Solder wire of 0.6 to 1.2 mm arrives through a 4 mm tube and must pass into a thin steel needle; the part wanted here joins the two and is held in an arm. From the arm's top face as datum, the arm's 6.1 mm bore goes down 10 mm with an M3 set screw at 5 mm; the needle, 2.03 mm outside and 1.4 mm inside, has its upper end 16 mm below the datum on the same axis, and the tube ends in a push-in fitting with a male M5 thread 4 mm long that screws in from above. A jam pushes the needle out with 2.3 N. Three hundred a year are needed, for use in flux fume.

All the features lie on one axis, so the holder is turned from 303 stainless, which resists flux.

A 6 mm body slides into the arm, and an 8.5 mm head, 10 mm high, rests on the arm's top face. That shoulder sets the needle's height, and the set screw only has to stop it turning or lifting. The head also gives wall round the M5 port, which is 5.5 mm deep for the fitting's 4 mm thread.

Below the port a 4.2 mm bore runs on and ends in a drill point, whose cone leads the wire into a 1.3 mm hole. The needle sits 6 mm deep in a 2.05 mm hole from the nose. It seats on the shoulder where the two holes meet and is held by retaining compound, which is kept off its upper end. Pressed into a 2.0 mm hole it would have 0.03 mm of interference, which is too much: the needle's share of the squeeze is about 1% of its diameter, stainless tube yields below 0.5%, and it is likely to seize or bend on the way in. With one size of hole up to the cone, its rim would also leave a 0.3 mm step, on which wire of any size from 0.6 to 1.2 mm may catch in threading. On 38 mm² of joint the 2.3 N is only 0.06 MPa, and the wire passes from 1.3 mm into 1.4 mm without meeting an edge. The body reaches 22 mm below the datum and tapers to 4 mm at its nose.

CAD program (CadQuery, mm):

```python
"""Needle holder. z runs up its axis; the arm's top face, the brief's datum, is at z = 66."""

import cadquery as cq

# The needle seats at z = 50, under the 1.3 hole, and is held by retaining compound
profile = [(1.025, 44), (2, 44), (3, 46), (3, 66), (4.25, 66), (4.25, 76), (2.5, 76), (2.5, 70.5), (2.1, 70.5), (2.1, 52), (0.65, 51.13), (0.65, 50), (1.025, 50)]

result = cq.Workplane("XZ").polyline(profile).close().revolve(360, (0, 0, 0), (0, 1, 0))
```
